- One of two handles of compound-lever snips; 600,000 a year. The other is the same part turned over about the x axis.
- Datum: the nose pivot, where both handles turn on a 5 mm pin; x to the tips, y outward, z = 0 the tool's middle plane.
- A blade tail turns on a 5 mm pin at (-29, 12). Its eye is 10 mm thick, centred on z = -0.9, and reaches y = 18.3.
- The blade has a shoulder at x = -24.5, outside y = 18.3. This part must meet it after the tail has turned 8.8°.
- A spring coil, 16.2 mm across and 8.3 mm long, sits round the nose pin between the handles.
- The hand squeezes with up to 400 N, 130 mm behind the nose.
- A moulded grip, about 16 mm thick, is pushed on from the rear and must stay on.
- Rain and dust.

The part has to straddle a tail, leave room for a coil and carry bending, so I press a channel from 1.5 mm C45 strip. It is hardened and blackened. The holes are pierced after forming so that both cheeks line up.

Inside, the cheeks are 10.4 mm apart, 0.2 mm clear of the eye on each side. They run on past the back to a nose of 8 mm radius. The head is centred on z = -0.9 like the tail, so when the partner is turned over the cheeks interleave with 0.3 mm between them. The front edge of the back stands 1.6 mm behind the blade's shoulder and is the opening stop.

Behind the head the back becomes round and the channel narrows from 10.3 to 8.2 mm, so a grip slides on. Bending peaks at about 270 MPa, 37 mm ahead of the hand. Five barbs on each cheek's edge, 0.7 mm high with their square faces forward, hold the grip.

CAD program (FreeCAD, mm):

```python
"""Handle. The origin is the blades' bolt, 23 mm ahead of the nose pivot, so x here is the brief's x less 23."""

from math import cos, radians, sin, tan

import FreeCAD as App
import Part
from FreeCAD import Vector

NOSE_X, TAIL_X, TAIL_Y, PIVOT_HOLE = -23, -52, 12, 5.2
NOSE = (NOSE_X, 0)
LEFT = (TAIL_X, TAIL_Y)
OFFSET = 0.9  # tails and handle heads stand this far off the cutting plane, so that the noses interleave 0.3 apart
EYE_T = 10
NOSE_R, BACK_X, BACK_Y, KNEE_X, KNEE_Y = 8, -49.1, 22.7, -84, 21.2
SHEET, SIDE_PLAY, SHANK_HALF, HANDLE_END = 1.5, 0.2, 5.15, -186
HALF = EYE_T / 2 + SIDE_PLAY + SHEET
SHANK_RISE = 2
SHANK_TAPER = 0.6
HEAD_ROWS = [(-10, 23.5, -OFFSET, HALF, 3.8), (BACK_X, BACK_Y, -OFFSET, HALF, 3.8), (-62, 22.1, -OFFSET, HALF, 4)]  # x, back, middle, half width, radius
HEAD_EDGE = [(-53, 1.7, 10), (-61, 1.7, 10)]
SHANK_EDGE = [(-95, 8.7, 0), (-132, 15.2, 60), (-178, 18.5, 20), (HANDLE_END, 20.5, 0)]
BARBS, BARB_FROM, BARB_PITCH, BARB_L, BARB_H = 5, 17, 6.5, 3, 0.7  # saw teeth on both cheeks' edges keep the grip on


def slope(angle):
    return tan(radians(angle))


def through(start, corners, end):
    """The edges of an outline from start to end, with each corner (x, y, radius) rounded."""
    points = [Vector(p[0], p[1], 0) for p in (start, *corners, end)]
    edges = []
    at = points[0]
    for before, corner, after, (_, _, radius) in zip(points, points[1:], points[2:], corners):
        if radius == 0:
            edges.append(Part.makeLine(at, corner))
            at = corner
            continue
        back, on = (before - corner).normalize(), (after - corner).normalize()
        half = back.getAngle(on) / 2
        reach = radius / tan(half)
        first, last = corner + back * reach, corner + on * reach
        middle = corner + (back + on).normalize() * (radius / sin(half) - radius)
        edges += [Part.makeLine(at, first), Part.Arc(first, middle, last).toShape()]
        at = last
    edges.append(Part.makeLine(at, points[-1]))
    return edges


def shank(x):
    """A row of the handle inside its grip, where the back is round."""
    half = SHANK_HALF - (KNEE_X - x) * slope(SHANK_TAPER)
    return x, KNEE_Y + (KNEE_X - x) * slope(SHANK_RISE), 0, half, half - 0.3


HANDLE_ROWS = [*HEAD_ROWS, shank(KNEE_X), shank(HANDLE_END - 4)]


def channel(rows, grow=0, foot=-14):
    """The solid within the handle's outer skin, grown or shrunk all round."""
    upright = App.Rotation(Vector(0, 1, 0), Vector(0, 0, 1), Vector(1, 0, 0))  # sections lie across x
    wires = []
    for x, back, middle, half, radius in rows:
        y, z, r = back + grow, half + grow, radius + grow
        start, end = (foot, middle - z), (foot, middle + z)
        section = through(start, [(y, middle - z, r), (y, middle + z, r)], end)
        section.append(Part.makeLine(Vector(*end, 0), Vector(*start, 0)))
        wire = Part.Wire(section)
        wire.Placement = App.Placement(Vector(x, 0, 0), upright)
        wires.append(wire)
    return Part.makeLoft(wires, True, True)


def nose(angle):
    """A point on the round of the nose."""
    return NOSE_X + NOSE_R * cos(radians(angle)), NOSE_R * sin(radians(angle))


def plate(wire):
    """The outline extruded 10 to each side of the XY plane."""
    return Part.Face(wire).extrude(Vector(0, 0, 20)).translated(Vector(0, 0, -10))


corners = [(BACK_X, BACK_Y - 2.4, 0), (BACK_X, 30, 0), (HANDLE_END, 30, 0), *reversed(HEAD_EDGE + SHANK_EDGE)]

# the cheeks run on past the back, to the nose
outline = through(nose(66), corners, nose(-109))
outline.append(Part.Arc(*[Vector(*nose(angle), 0) for angle in (-109, -21.5, 66)]).toShape())
cheeks = plate(Part.Wire(outline))
for x, y in (NOSE, LEFT):
    cheeks = cheeks.cut(Part.makeCylinder(PIVOT_HOLE / 2, 22, Vector(x, y, -11)))

# along runs on the cheek's edge to the handle's end
start, end = [Vector(*corner[:2], 0) for corner in SHANK_EDGE[1:3]]
along = (end - start).normalize()
out = Vector(0, 0, 1).cross(along)
barbs = []
for k in range(BARBS):
    x = BARB_FROM + k * BARB_PITCH  # the foot of a square face
    tooth = [(x, -BARB_H), (x + 2 * BARB_L, -BARB_H), (x, BARB_H), (x, -BARB_H)]
    barbs.append(plate(Part.makePolygon([start + along * a + out * b for a, b in tooth])))

result = (
    channel(HANDLE_ROWS)
    .cut(channel(HANDLE_ROWS, -SHEET, foot=-15))
    .common(cheeks.multiFuse(barbs).removeSplitter())
    .removeSplitter()
)
Part.show(result)
```
